The outer end of each wheel hub needs a running surface for its shaft seal. The hub turns on a fixed axle, and this piece stands still with the axle.

Datum: the outer face of the outer tapered bearing's inner ring. The axle is 40 g6 there. Its shoulder, 48 across, stands 10 from the datum, and the whole stack is clamped between that shoulder and the frame by an M12 screw. The seal is a 50 × 68 × 7 with a dust lip. It sits in the hub from 2 to 9 and turns with it at up to 24 rpm. The piece must slide onto the axle by hand, and the seal must go over it without harm.

Grease is inside, workshop dust outside. We need 1,200 a year.

The seal's lip runs on this ring at only π × 0.05 × 24 = 3.8 m/min, so heat is mild. Wear is not, as workshop dust that gets under the lip scores a soft surface at any speed. Quenched and tempered 42CrMo4 has only about 30 HRC, and a lip in dirt wants about 55. So the ring's outside is induction hardened to 55 HRC, about 1 mm deep.

The ring is turned and parted from tube, then hardened, and its bore is finished to size. Its outside is then plunge ground to 50 mm: turning leaves a fine spiral that can pump grease past a lip, and plunge grinding leaves none.

The bore is 40.05, an easy slide on the axle. It need not be tighter, as the clamped faces hold the ring still. It is 10 mm wide, so it fills the space between bearing and shoulder and passes the clamping force on. The wall of nearly 5 mm gives the shoulder a broad face to press on. Every edge has a 0.5 mm chamfer, which clears the corner at the shoulder. It is too short to lead the seal's lip on: it narrows the end only to 49 mm, and a seal for a 50 mm shaft wants a lead-in from about 46.5. So the seal is slid onto the ring on the bench, over a smooth greased cone that widens from 46 to 50 mm, and the two go into the hub together.

The part in CadQuery (millimetres):

```python
"""Seal ring."""

import cadquery as cq

LEAD = 0.5  # lead-in on seats, bores and shaft ends
BEARING_BORE = 40
SEAL_BORE = 50
RING_W = 10
SLIP = 0.1


def sleeve(bore, outside, length):
    """Corners of a plain ring with a lead-in on every edge."""
    a, b = bore / 2, outside / 2
    return [(a, LEAD), (a + LEAD, 0), (b - LEAD, 0), (b, LEAD), (b, length - LEAD), (b - LEAD, length), (a + LEAD, length), (a, length - LEAD)]


RING_SECTION = sleeve(BEARING_BORE + SLIP / 2, SEAL_BORE, RING_W)

result = cq.Workplane("XZ").polyline(RING_SECTION).close().revolve(360, (0, 0, 0), (0, 1, 0))
```
